A second hose returns a tilt cylinder's rod, through a connection on the side of the barrel.

- The fitting is male G1/4, ISO 228, with a 12 mm long thread. Its bonded seal is 20.6 mm across and seals on a flat face.
- The barrel is S355 and 82.55 mm in outside diameter. A 6 mm oil way is drilled through its wall from inside the connection, once that is in place.
- The face may stand up to 65 mm from the barrel's axis.
- Pressure is 180 bar, 270 bar at proof. The connection is permanent and must not leak.
- The shop welds by hand and needs 2,000 of these a year.

A plain round boss does this job: S355 bar, turned, bored and parted off, then milled underneath to the barrel's radius. It is tapped once it is welded on.

Its 24 mm diameter leaves a 23 mm flat inside the broken edge, enough for the 20.6 mm seal. The thread runs 13 mm deep for the fitting's 12 mm. Below it an 11.8 mm bore carries on to the barrel and lets the drill through.

The face is 58 mm from the barrel's axis. That puts the end of the thread 3.7 mm above the tube, clear of the weld's root, and keeps 7 mm in hand under the height limit.

Pressure under the whole boss lifts it with 18 x 452 = 8.1 kN. A 3 mm fillet all round has a throat area of about 158 mm², so it carries 51 MPa.

The part in CadQuery (millimetres):

```python
"""Rod port."""

import cadquery as cq

EDGE = 0.5  # broken edges
BARREL_OD = 82.55
ROD_PORT_TOP = 58
ROD_PORT_D = 24
G1_4 = (13.16, 1.337, 11.8, 13)
PORT_BOTTOM = 38  # before its saddle is cut


def boss(d, top, pipe):
    """A tapped boss, saddled to the barrel."""
    major, _, core, length = pipe
    barrel = cq.Workplane("YZ").circle(BARREL_OD / 2).extrude(d, both=True)
    return (
        cq.Workplane("XY", origin=(0, 0, PORT_BOTTOM))
        .circle(d / 2)
        .extrude(top - PORT_BOTTOM)
        .faces(">Z")
        .chamfer(EDGE)
        .faces(">Z")
        .workplane(origin=(0, 0, top))
        .cboreHole(core, major, length)
        .cut(barrel)
    )


result = boss(ROD_PORT_D, ROD_PORT_TOP, G1_4)
```
